This is the insulating body of a post that holds a live busbar 45 mm above an earthed plate. Datum: the plate, z upwards.

Two equal steel thread inserts are embedded on the axis, with seating faces at z 0 and z 45. Inward from its face, each has a 14 mm round neck for 2.5 mm, widens at 30 degrees a side to a hexagon 15 across flats, and ends in a 23 mm flange from 14.5 to 18 mm deep.

- Plate and bar clamp on the inserts only. The bar is 30 mm wide and needs backing.
- A fitter holds the body against 30 N m with a common hand tool.
- It must take 8 kN sideways at z 45 before it breaks, and 12 kN straight up on the upper insert.
- 1,000 V, with 14 mm over the surface; -20 to 120 °C; UL 94 V-0.
- Within a 50 mm circle and 105 g.
- 200,000 a year.

The body has to be barrier and post at once, so I keep it solid. A thick thermoplastic would tend to void in the 9 mm between the inserts. I use a V-0 BMC, compression moulded over them.

It is 44.8 mm high, so each insert stands 0.1 mm proud and takes the clamping force. A plain 44.5 mm cylinder would weigh about 117 g. Cones of 8 degrees a side and the spanner flats bring it to about 91 g, with a 35 mm top behind the bar and a 37 mm foot against tipping.

The collar stays thick around the flanges and carries six flats for a 41 mm spanner. They end on a full round ring, so the mould parts at a plain circle and needs no side cores. Collar and flats have 1 degree of draft.

At 8 kN, bending at the lower flange is 8,000 × 30.5 / 6,100 = 40 MPa, before the flange's edge raises it. First samples must confirm that. The straight pull alone is worst at the upper flange, where the cone is slimmer: 12,000 / 780 = 15 MPa, again before the flange's edge raises it. Samples must be pulled to 12 kN as well.

CAD program (build123d, mm):

```python
"""Body. Its origin is at mid height, 22.5 mm above the plate."""

from math import cos, radians, tan
from build123d import *

HEIGHT = 45  # over the inserts, from plate to busbar
PROUD = 0.1  # each insert over its end face, 0.02 to 0.15, so that the screws clamp metal to metal
BODY_H = HEIGHT - 2 * PROUD
TOP_D = 35
FOOT_D = 37
TAPER = 8  # degrees a side, both cones
RIM_R = 0.6
COLLAR_D = 44.5  # at its lower edge, where the mould parts
COLLAR_H = 16
SHOULDER_DROP = 1.5
FLATS_AF = 41
FLAT_COUNT = 6
RING_H = 5  # the round part of the collar, under the flats
DRAFT = 1
LEDGE_R = 0.5
BLEND_R = 0.4
ROOT_R = 1.5  # where the lower cone meets the collar
NECK_D = 14
NECK_L = 2.5
NECK_TAPER = 30  # degrees a side, from neck to shank
INSERT_L = 18  # leaves 9 of compound between the inserts
SHANK_AF = 15  # hexagon against turning
SHANK_D = SHANK_AF / cos(radians(30))
CORNER_R = 0.5
SHANK_R = 0.2  # where it meets the flange
FLANGE_D = 23  # holds the 25 kN with which 8 kN sideways levers the lower insert out
FLANGE_T = 3.5
FLANGE_R = 0.8
END_R = 2  # eases the electric field at the closed end
SHANK_Z = -NECK_L - (SHANK_D - NECK_D) / 2 / tan(radians(NECK_TAPER))
FLANGE_Z = FLANGE_T - INSERT_L
SEATS = [Location((0, 0, -HEIGHT / 2), (180, 0, 0)), Location((0, 0, HEIGHT / 2))]


def make_anchor():
    """The outside of an insert, which is also its room in the body."""
    with BuildPart() as anchor:
        # Round neck and hexagon shank
        with BuildSketch(Plane.XZ):
            Polygon((0, 0), (0, FLANGE_Z), (SHANK_D / 2, FLANGE_Z), (SHANK_D / 2, SHANK_Z),
                    (NECK_D / 2, -NECK_L), (NECK_D / 2, 0), align=None)
        revolve(axis=Axis.Z)
        with BuildSketch() as hexagon:
            RegularPolygon(SHANK_AF / 2, 6, major_radius=False)
            fillet(hexagon.vertices(), CORNER_R)
        extrude(amount=FLANGE_Z, mode=Mode.INTERSECT)
        # Flange at the closed end, deep in the compound
        with BuildSketch(Plane.XY.offset(FLANGE_Z)):
            Circle(FLANGE_D / 2)
        extrude(amount=-FLANGE_T)
        end, shoulder = anchor.faces().filter_by(Plane.XY).sort_by(Axis.Z)[:2]
        fillet(shoulder.inner_wires()[0].edges(), SHANK_R)
        fillet(shoulder.outer_wire().edges(), FLANGE_R)
        fillet(end.edges(), END_R)
    return anchor.part


def make_envelope():
    """The outside of the body, as the mould forms it."""
    end_z, collar_z = BODY_H / 2, COLLAR_H / 2
    ledge_z = RING_H - collar_z
    flare = (end_z - collar_z) * tan(radians(TAPER))
    lean = (COLLAR_H - SHOULDER_DROP) * tan(radians(DRAFT))
    with BuildPart() as envelope:
        # Two cones and the collar
        with BuildSketch(Plane.XZ):
            Polygon((0, -end_z), (FOOT_D / 2, -end_z), (FOOT_D / 2 + flare, -collar_z),
                    (COLLAR_D / 2, -collar_z), (COLLAR_D / 2 - lean, collar_z - SHOULDER_DROP),
                    (TOP_D / 2 + flare, collar_z), (TOP_D / 2, end_z), (0, end_z), align=None)
        revolve(axis=Axis.Z)
        levels = envelope.edges().group_by(Axis.Z)
        fillet(levels[0] + levels[-1], RIM_R)
        underside = envelope.faces().filter_by(Plane.XY).sort_by(Axis.Z)[1]
        fillet(underside.inner_wires()[0].edges(), ROOT_R)
        # Spanner flats (ISO 272, size 41), each ending in a ledge on the ring
        with BuildSketch(Plane.YZ) as notch:
            with Locations((FLATS_AF / 2, ledge_z)):
                Polygon((0, 0), (COLLAR_D - FLATS_AF, 0), (COLLAR_D - FLATS_AF, COLLAR_H),
                        (-COLLAR_H * tan(radians(DRAFT)), COLLAR_H), align=None)
            fillet(notch.vertices().group_by(Axis.Y)[0].sort_by(Axis.X)[0], LEDGE_R)
        flat = extrude(amount=COLLAR_D / 4, both=True, mode=Mode.PRIVATE)
        with PolarLocations(0, FLAT_COUNT):
            add(flat, mode=Mode.SUBTRACT)
        # Soft edges round the flats, ledges and shoulder
        edges = envelope.edges().filter_by_position(Axis.Z, ledge_z - LEDGE_R, collar_z + BLEND_R)
        fillet(edges.filter_by(GeomType.LINE, reverse=True), BLEND_R)
    return envelope.part


with BuildPart() as body:
    add(make_envelope())
    with Locations(*SEATS):
        add(make_anchor(), mode=Mode.SUBTRACT)

result = body.part
```
